Two of these carry the swinging fork of a collet closer, one from above and one from below, so we need 3,000 a year. Each must come out with a hand tool, to free the fork for cleaning.

Distances are from the spindle axis. The iron housing has a seat for the head at 61.5 mm, at the bottom of a 17 mm counterbore that is up to 40 mm deep. An M10 × 1 thread runs inward from the seat and breaks out of the wall at about 49.6 mm. The fork's arm lies between 42 and 35 mm and has a 7 mm hole; it must swing freely and not be clamped. A sleeve slides just inside the arm, so nothing may pass 35 mm.

The fork loads each pivot with up to 0.7 kN sideways. Coolant reaches it.

Screw and pivot pin are one piece, turned from 42CrMo4, with a broached socket, and blackened.

The head seats at 61.5 mm, which fixes how far the pin reaches in. The threaded part ends at 42.2 mm, so the arm keeps 0.2 mm and cannot be clamped. Beyond it a 6.92 mm pin runs 6.5 mm, fills most of the 7 mm thick arm and ends 0.7 mm short of its inner face.

The screw overhangs the housing wall, so I check it there: 0.7 kN about 10.7 mm out is 7.5 N·m, or 113 MPa on the thread's core. At the pin's root it is about 72 MPa.

The head is 16 mm in diameter, to pass down the 17 mm counterbore, with a 5 mm hexagon socket because no spanner reaches the bottom. A relief, 8.5 mm in diameter and 2 mm long, lets the head seat squarely.

The model, in build123d:

```python
"""Pivot screw. z = 0 is the seat under its head, 61.5 mm from the spindle axis; z points outward, away from that axis."""

from build123d import *

ARM_OUT = 42
PIVOT_HEAD = (16, 6)
PIVOT_HEX = (5, 4)
PIVOT_SEAT = 61.5
PIVOT_THREAD, PIVOT_RELIEF, PIVOT_D, PIVOT_GAP = (10, 1), (8.5, 2), 7, 0.2
CUT = Mode.SUBTRACT


def nearest(shapes, *points):
    return [min(shapes, key=lambda shape: shape.distance_to(point)) for point in points]


def outline(*corners):
    """A face from its corners (u, v) or (u, v, radius)."""
    with BuildSketch() as sketch:
        with BuildLine():
            Polyline(*[corner[:2] for corner in corners], close=True)
        make_face()
        for u, v, radius in (corner for corner in corners if corner[2:]):
            fillet(nearest(sketch.vertices(), (u, v)), radius)
    return sketch.face()


def half_section(*corners):
    """The half section of a round piece from its corners (diameter, z) or (diameter, z, chamfer)."""
    with BuildSketch() as sketch:
        add(outline(*[(corner[0] / 2, corner[1]) for corner in corners]))
        for d, z, size in (corner for corner in corners if corner[2:]):
            chamfer(nearest(sketch.vertices(), (d / 2, z)), size)
    return Plane.XZ * sketch.face()


d, pin, (head, height), shoulder = PIVOT_THREAD[0], PIVOT_D - 0.08, PIVOT_HEAD, ARM_OUT + PIVOT_GAP - PIVOT_SEAT
neck, relief = PIVOT_RELIEF
with BuildPart() as screw:
    revolve(half_section((0, shoulder - 6.5), (pin, shoulder - 6.5, 0.5), (pin, shoulder), (d, shoulder, 0.6), (d, -relief), (neck, -relief),
                         (neck, 0), (head, 0, 0.3), (head, height, 0.6), (0, height)))
    with BuildSketch(Plane.XY.offset(height)):
        RegularPolygon(PIVOT_HEX[0] / 2, 6, major_radius=False)
    extrude(amount=-PIVOT_HEX[1], mode=CUT)

result = screw.part
```
